On a snow blasting robot's tool, five supply hoses must feed five jet blocks, each of which needs one air hose and one CO2 hose. Four 8 mm air hoses (8 bar) and one 6 mm hose of liquid CO2 (60 bar) arrive from behind, out of the hollow flange; five 8 mm air hoses and five 4 mm CO2 hoses leave forward. The 8 mm fittings have M10×1 threads and are 14 mm across; the CO2 fittings have M5 threads, 10.5 mm across on the inlet and 9 mm on the outlets. The part stands on a beam whose top is 50 mm below the flange axis. Two M5 screws come up through the beam 83 mm ahead of the flange, at x = −17 and 0, and a side plate stands at x = 26. Keep it light, as it rides on the wrist. Output is 200 a year.

Hoses enter at the back and leave at the front, so a plain block with cross galleries does the job. I square and drill it from 6061, 66 × 64 × 34 mm and about 0.34 kg once drilled.

Three galleries run in from the left face and are closed by screw plugs: two for air, 6.8 mm across, and one for CO2, 5 mm across. The upper air gallery feeds three outlets and the lower one two, each from two inlets.

The fittings set the spacing. Air ports are 16 mm apart for 14 mm fittings, and CO2 outlets 11.5 mm apart for 9 mm ones. The thinnest metal at the CO2 gallery is 2.8 mm, above the screw holes, and the point of a common 118° drill leaves 1.5 mm of it. Taken as a tube of 2.5 mm inner and 4 mm outer radius, that bears 6 × (4² + 2.5²)/(4² − 2.5²) = 14 MPa at 60 bar, and 6061-T6 yields at about 275 MPa. The right face lies against the side plate, which lines the block up.

CAD program (build123d, mm):

```python
"""Distributor. The origin is the middle of the flange's face, with y up and z ahead."""

from typing import NamedTuple
from build123d import *

class Bolts(NamedTuple):
    """A screwed joint. Its face lies on the tapped piece, with z toward the heads."""
    face: Location
    spots: list
    size: int
    length: int
    grip: float  # from the face to the seat of the head
    sunk: float = 0  # counterbore above that seat
    kind: str = "ISO4762"
    dowels: tuple = ()  # the last only keeps the piece from turning about the first, or about a pilot
    dowel: int = 0
    grade: str = ""  # where 8.8 is not enough


def up(z):
    return Pos(0, 0, z)


def facing(origin, z_dir, x_dir):
    return Location(Plane(origin, x_dir, z_dir))


HERE = Location()
FLIP = Rot(180, 0, 0)
RIGHT, LEFT = 1, -1
SIDE = {s: facing((0, 0, 0), (s, 0, 0), (0, s, 0)) for s in (RIGHT, LEFT)}
PITCH = {3: 0.5, 4: 0.7, 5: 0.8, 6: 1, 8: 1.25, 10: 1.5, 12: 1.75, 16: 2, 20: 2.5, 25: 1.5, 32: 1.5}
BEAM = (-26, 26, -80, -50, 100)  # sides, underside, top, front
GALLERY_PLUG = (6, 5)
DISTRIBUTOR_PLUGS = {"air": (8, 8), "snow": GALLERY_PLUG}
DISTRIBUTOR = (-40, 26, 14, 66, 100)  # sides, top, rear, front
DISTRIBUTOR_BOLTS = Bolts(facing((0, BEAM[3], 83), (0, -1, 0), (1, 0, 0)), [(-17, 0), (0, 0)], 5, 30, 22, 8)
GALLERIES = [("air", 4, (-8, 8), (16, 0, -16)), ("air", -14, (-8, 8), (16, 0)), ("snow", -33, (0,), (16, 4.5, -7, -18.5, -30))]  # height, inlets, outlets
PORTS = {4: (5, 0.8, 4, 2), 6: (5, 0.8, 4, 2.5), 8: (10, 1, 6, 5), 12: (12, 1.5, 8, 6), 16: (16, 1.5, 8, 7.5)}  # by hose: thread, pitch, stud, passage; ISO 9974 from M10 up
ARM_HOSES, JET_HOSES = {"air": 8, "snow": 6}, {"air": 8, "snow": 4}
CUT = Mode.SUBTRACT


def disc(across, start, end, at=HERE, mode=Mode.ADD):
    """A cylinder along the z of one place, or of each in a list."""
    with Locations(*[place * up((start + end) / 2) for place in (at if isinstance(at, list) else [at])]):
        Cylinder(across / 2, abs(end - start), mode=mode)


def bore(across, start, end, at=HERE):
    disc(across, start, end, at, CUT)


def block(xs, ys, zs, at=HERE, mode=Mode.ADD):
    with Locations(at * Pos(*(sum(span) / 2 for span in (xs, ys, zs)))):
        Box(*(abs(b - a) for a, b in (xs, ys, zs)), mode=mode)


def places(spots, at=HERE):
    return [at * Pos(*spot) for spot in spots]


def tap_drill(size):
    return round(size - PITCH[size] + 0.01, 1)


def tapped(size, depth, at, through=False):
    """Tapped holes below the given places; a blind one is drilled three pitches deeper."""
    bore(size, -depth, 0.5, at)
    if not through:
        bore(tap_drill(size), -depth - 3 * PITCH[size], -depth, at)


def thread_depth(bolts):
    return round(bolts.length - bolts.grip + 1.6 * PITCH[bolts.size], 1)


def tapped_for(bolts, at=HERE, through=0):
    """The tapped side of a screwed joint, with tight holes for its dowels."""
    tapped(bolts.size, through or thread_depth(bolts), places(bolts.spots, at * bolts.face), bool(through))
    if bolts.dowel:
        seats = places(bolts.dowels, at * bolts.face)
        bore(bolts.dowel - 0.02, -(through or bolts.dowel + 0.5), 0.5, seats)
        if not through:
            bore(bolts.dowel - 0.2, -bolts.dowel - 2, 0, seats)


def port(size, depth, at, thread=6, pitch=0):
    """A tapped port whose drilling goes on into the block."""
    tapped(size, thread, at, through=True)
    bore(size - pitch if pitch else tap_drill(size), -depth, 0, at)


def hose_port(hose, depth, at):
    size, pitch, stud, _ = PORTS[hose]
    port(size, depth, at, stud + 1.6 * pitch, pitch)


def gallery(plug, depth, at):
    size, long = plug
    port(size, depth, at, long + PITCH[size])


def gallery_plug_seat(height):
    left, _, _, rear, front = DISTRIBUTOR
    return Pos(left, height, (rear + front) / 2) * SIDE[LEFT]


left, right, top, rear, front = DISTRIBUTOR
with BuildPart() as distributor:
    block((left, right), (BEAM[3], top), (rear, front))
    for medium, height, inlets, outlets in GALLERIES:
        gallery(DISTRIBUTOR_PLUGS[medium], right - left - 6.5, gallery_plug_seat(height))
        hose_port(ARM_HOSES[medium], (front - rear) / 2 - 1, [Pos(x, height, rear) * FLIP for x in inlets])
        hose_port(JET_HOSES[medium], (front - rear) / 2 - 1, [Pos(x, height, front) for x in outlets])
    tapped_for(DISTRIBUTOR_BOLTS)

result = distributor.part
```
